In each pole of a 35 kV vacuum breaker, an earthed drive below moves a live contact stem above. This rod joins them and insulates one from the other. Heights run down from the stem's lower face with the contacts shut.

- Stem: 36 mm across, with an M16 thread 25 mm deep in its end.
- Drive: a spring seat whose shoulder lies at 405 mm. From it rises an M16 stud 47 mm long with a lock nut 8 mm high. The seat must screw 4 mm either way to set the contact pressure.
- At 375 mm the rod passes an earthed steel plate, 12 mm thick, through a 60 mm hole.
- The contact spring pushes up with 3.3 kN. The rod travels 18 mm at about 1.5 m/s.
- Live metal needs 300 mm to earth, and must withstand 200 kV impulse.
- Dry indoor air.
- 900 a year, three in each station.

Glass-epoxy both insulates and bears the spring. A plain G10 rod is sawn to 393 mm, which leaves 8 mm for the lock nut and 4 mm for setting before the seat's shoulder.

Steel studs reach at most 35 and 39 mm into the ends, so 393 − 74 = 319 mm stays between them. Along the surface, the open stem is still 375 − 18 = 357 mm from the earthed plate. Both exceed 300 mm. That alone doesn't prove 200 kV, for which handbooks ask 380 mm of air where no test is made. So a complete pole must first pass the impulse test, shut and open; if it flashes over to the plate, pole and rod must be made 23 mm longer.

The rod is 32 mm thick. That leaves 8 mm of wall round each M16 thread and a gap of 14 mm all round in the plate's hole, so it moves without touching. At the bored ends, 3,300 N on 603 mm² is 5.5 MPa.

The bores are 47 mm deep: 35 mm for the stud, 4 mm for setting and 8 mm to spare for the tap. Both ends are alike, so the rod can't be fitted the wrong way up.

The part in FreeCAD (millimetres):

```python
"""Push rod. z = 0 is its lower end and z points up; the stem's lower face is at its upper end, z = 393."""

import FreeCAD as App
import Part
from FreeCAD import Vector

UP = Vector(0, 0, 1)
DOWN = Vector(0, 0, -1)
THIN_NUT = 8
BENCH_Z = 1040
BENCH_RAIL = (100, 60, 8)
SHAFT_D = 30
BREAKER_SHAFT_D = 50
BLOCK = {SHAFT_D: (42.9, 94, 48, 82, 31), BREAKER_SHAFT_D: (57.2, 130, 60, 116, 36)}
BREAKER_Z = BENCH_Z - BENCH_RAIL[0] - BLOCK[BREAKER_SHAFT_D][0]
POLE_H = 720
POLE_TOP = 20
BOTTLE_H = 290
STEM_OUT = 35
CONTACT_GAP = 18
WIPE = 4
BOTTLE_Z = BENCH_Z + POLE_H - POLE_TOP
TRUNNION_Z, TRUNNION_H, SPRING_L = BREAKER_Z + (CONTACT_GAP + WIPE) / 2, 24, 72
SPRING_Z = TRUNNION_Z + TRUNNION_H / 2
PUSH_ROD_D = 32
SEAT_NECK = (28, 32)
ROD_THREAD = 35
WIPE_SETTING = 4
PUSH_ROD_Z = SPRING_Z + SPRING_L + SEAT_NECK[1] + WIPE_SETTING + THIN_NUT

length = BOTTLE_Z - BOTTLE_H - STEM_OUT - PUSH_ROD_Z
part = Part.makeCylinder(PUSH_ROD_D / 2, length)
for z, way in ((0, UP), (length, DOWN)):
    part = part.cut(Part.makeCylinder(16 / 2, ROD_THREAD + WIPE_SETTING + 8, Vector(0, 0, z), way))

result = part
Part.show(result)
```
